On a crane's walkway, a plastic cable carrier 73 mm wide and 35 mm high feeds a moving bridge. Its lower run needs a bed that keeps it straight and spares the paint. The carrier's fixed end is a 5.5 mm bracket with two M5 x 10 screws, 28 mm apart across the run; from these screws the run lies flat for up to 3,045 mm on two of a crane's four beds, and on the other two the walkway ends after 3,030 mm. Nothing may reach above the carrier's own height at its sides. People may step on the bed. Twenty a year.

A plain channel does all of this: 90 mm wide, 20 mm high, 5 mm thick, in S235 that can be welded to the walkway. Steel channels aren't stocked this wide and low, so it is made of three stock flats sawn to length: a base of 90 x 5 and a wall of 15 x 5 standing on each edge. The walls are stitch welded from outside, where no bead can rub the carrier, and the channel is then straightened. Inside it is 80 mm wide, so the carrier has 3.5 mm of play a side. The walls reach 15 mm up its sides, enough to guide it.

The channel is 3,050 mm long and the screws sit 40 mm from one end. So 3,010 mm lies beyond them, 20 mm short of the walkway's end. At full travel the last 35 mm of the flat run stands past the channel, less than one 46 mm link, and the carrier bridges it.

The M5 screws reach 4.5 mm past the bracket. A base of 5 mm holds that thread without nuts and keeps the tips off the walkway. The two holes are tapped in a jig before welding.

The part in build123d (millimetres):

```python
"""Deck trough, drawn on end: z runs along it from the end by the screws, and y points up from the walkway."""

from build123d import *

CARRIER_SCREWS = [(0, -14), (0, 14)]
TROUGH = (90, 20, 5)
TROUGH_END = 40
DECK_TROUGH_L = 3050
CUT = Mode.SUBTRACT
BASE = (Align.CENTER, Align.CENTER, Align.MIN)


def outline(points, plane=Plane.XY):
    """A polygon; a third number rounds that corner."""
    with BuildSketch(plane) as sketch:
        Polygon(*[p[:2] for p in points], align=None)
        for x, y, radius in (p for p in points if len(p) > 2):
            fillet(sketch.vertices().sort_by_distance((x, y, 0))[0], radius)
    return sketch.sketch


def rod(diameter, start, end, mode=Mode.ADD):
    run = Vector(end) - Vector(start)
    with Locations(Plane(start, z_dir=run)):
        Cylinder(diameter / 2, run.length, align=BASE, mode=mode)


TROUGH_TAPS = [((y, TROUGH[2], TROUGH_END), (0, -1, 0), 5, TROUGH[2]) for _, y in CARRIER_SCREWS]


def cross_holes(listed):
    for mouth, way, diameter, depth in listed:
        rod(diameter, mouth, Vector(mouth) + Vector(way) * depth, CUT)


section = TROUGH
length = DECK_TROUGH_L
drilled = TROUGH_TAPS

half, high, wall = section[0] / 2, section[1], section[2]
with BuildPart() as part:
    extrude(outline([(-half, 0), (half, 0), (half, high), (half - wall, high), (half - wall, wall), (wall - half, wall), (wall - half, high), (-half, high)]), length)
    cross_holes(drilled)

result = part.part
```
